Four uprights join the base plate of a robot cabinet to the top frame that carries the arm. I need one design for all four, 200 pieces a year.

From the base plate's centre, their axes are at x ±330 and y ±170. The plate's top face is the datum for height; the underside of the top rails is 632 mm above it. The rails are 60 x 60 x 4 mm box tube with edges rounded to 8 mm, centred on the posts. Ballast plates lie between the posts and reach to x ±280. An electrical panel and an earth wire hang on studs welded to the posts' sides, so these must be flat.

When the arm brakes hard, each post sees about 720 N sideways at its top, mostly across the cabinet's length, and 2,100 N along its axis. Sway shows up magnified at the gripper, so keep it to a few tenths of a millimetre.

Stiffness matters more than strength here, and a closed tube gives it in both directions. I use 60 x 60 x 4 mm S235 box tube, as wide as the rails, so the sides run flush. At the foot the welds meet the flat plate. At the top, two walls of each post come under the rail's rounded edges, where the square cut leaves a gap of 1 mm at the wall's inside and 8 mm at its outside, which the weld must fill.

The piece is only a square saw cut at 632 mm. With both ends held from turning, 720 N sways the top by F L³ / 12 E I = 720 × 632³ / (12 × 210,000 × 436,000) = 0.17 mm. The rails are the same tube, though, and their bending over the 340 mm between two posts adds a quarter, which makes about 0.21 mm on a stiff base plate. That is still within a few tenths. Bending and thrust together come to about 19 MPa, under a tenth of yield.

The ballast keeps 20 mm of room, as the post's inner face is at x 300. The 4 mm wall also takes the panel's weld studs without backing. There are no holes. The tube is powder coated with the finished frame, with the studs masked.

The model, in CadQuery:

```python
"""Post."""

import cadquery as cq

DECK_Z = 820
DECK_T = 3
CHASSIS_Z = 105
CHASSIS_T = 20
BOX_TUBE = 60
BOX_WALL = 4
RAIL_TOP = DECK_Z - DECK_T
POST_L = RAIL_TOP - BOX_TUBE - CHASSIS_Z - CHASSIS_T


def box_tube(wide, wall, length):
    bore = wide - 2 * wall
    outside = cq.Workplane("XY").rect(wide, wide).extrude(length).edges("|Z").fillet(2 * wall)
    inside = cq.Workplane("XY").rect(bore, bore).extrude(length).edges("|Z").fillet(wall)
    return outside.cut(inside)


result = box_tube(BOX_TUBE, BOX_WALL, POST_L)
```
